A soldering robot and its hood stand on a welded tube frame, 910 wide and 850 mm deep. This part closes the frame's top. Positions are from the centre line (x) and the front face (y).

- Lies on tubes 40 mm wide: round the edge, and across at y 130 and 608.
- Four robot feet with 43 mm soles rest at x ±311, y 130 and 608, with up to 400 N each.
- The hood stands on the edge tubes; four M5 screws from above hold its angles at x ±405, y 165 and 785.
- Cables pass in grommets for 50 mm holes at x ±382, y 80 and x ±200, y 772.
- No sharp corners at the operator's side.
- Mass at most 10 kg.
- Indoors, with flux and cleaning agents.
- 200 a year.

Every heavy load stands over a tube, so the top needs next to no bending strength of its own: the feet's 43 mm soles overhang their tube by only 1.5 mm each side. That allows a flat sheet of 1.5 mm S235, which weighs 9.0 kg. At 2 mm it would be 12 kg and over the limit.

It is laser cut to the frame's full 910 x 850 and welded to the tubes, then powder coated with them. The coat is too thin to seal the joint: where no weld fills it, the tubes' 3 mm corner radius leaves an open groove under the sheet's edge. After coating, that groove gets a bead of polyurethane sealant all round, to keep flux and cleaning agents out. The corners have a 3 mm radius.

The sheet is too thin for M5 threads. I cut four 6.4 mm holes for clinch nuts, pressed in from below; their 0.9 mm shanks stay within the sheet. The four 50 mm cable holes come from the same laser program, so the part needs no drilling.

CAD program (FreeCAD, mm):

```python
"""Stand top."""

import FreeCAD as App
import Part
from FreeCAD import Vector


def row(count, pitch, middle=0):
    return [middle + (k - (count - 1) / 2) * pitch for k in range(count)]


def grid(us, vs):
    return [(u, v) for u in us for v in vs]


CLINCH = {3: (4.2, 6.3, 1.5), 4: (5.4, 7.9, 2), 5: (6.4, 8.7, 2)}  # shank, body, height
STAND_W = 910
STAND_D = 850
TUBE_R = 3
TOP_T = 1.5
CABLE_HOLE, FRONT_HOLES = 50, grid(row(2, 764), [80])
REAR_HOLES = grid(row(2, 400), [772])
PROFILE = 30
HOOD_W = 900
OPEN_W = HOOD_W - 2 * PROFILE
ANGLE_Y = (165, 785)


def drill(shape, places, d, depth):
    return shape.cut([Part.makeCylinder(d / 2, depth, Vector(x, y, -depth)) for x, y in places])


top = Part.makeBox(STAND_W, STAND_D, TOP_T, Vector(-STAND_W / 2, 0, -TOP_T))
corners = [e for e in top.Edges if abs(e.CenterOfMass.z + TOP_T / 2) < 0.01]
top = top.makeFillet(TUBE_R, corners)
top = drill(top, FRONT_HOLES + REAR_HOLES, CABLE_HOLE, TOP_T)
top = drill(top, grid(row(2, OPEN_W - PROFILE), ANGLE_Y), CLINCH[5][0], TOP_T)

result = top
Part.show(result)
```
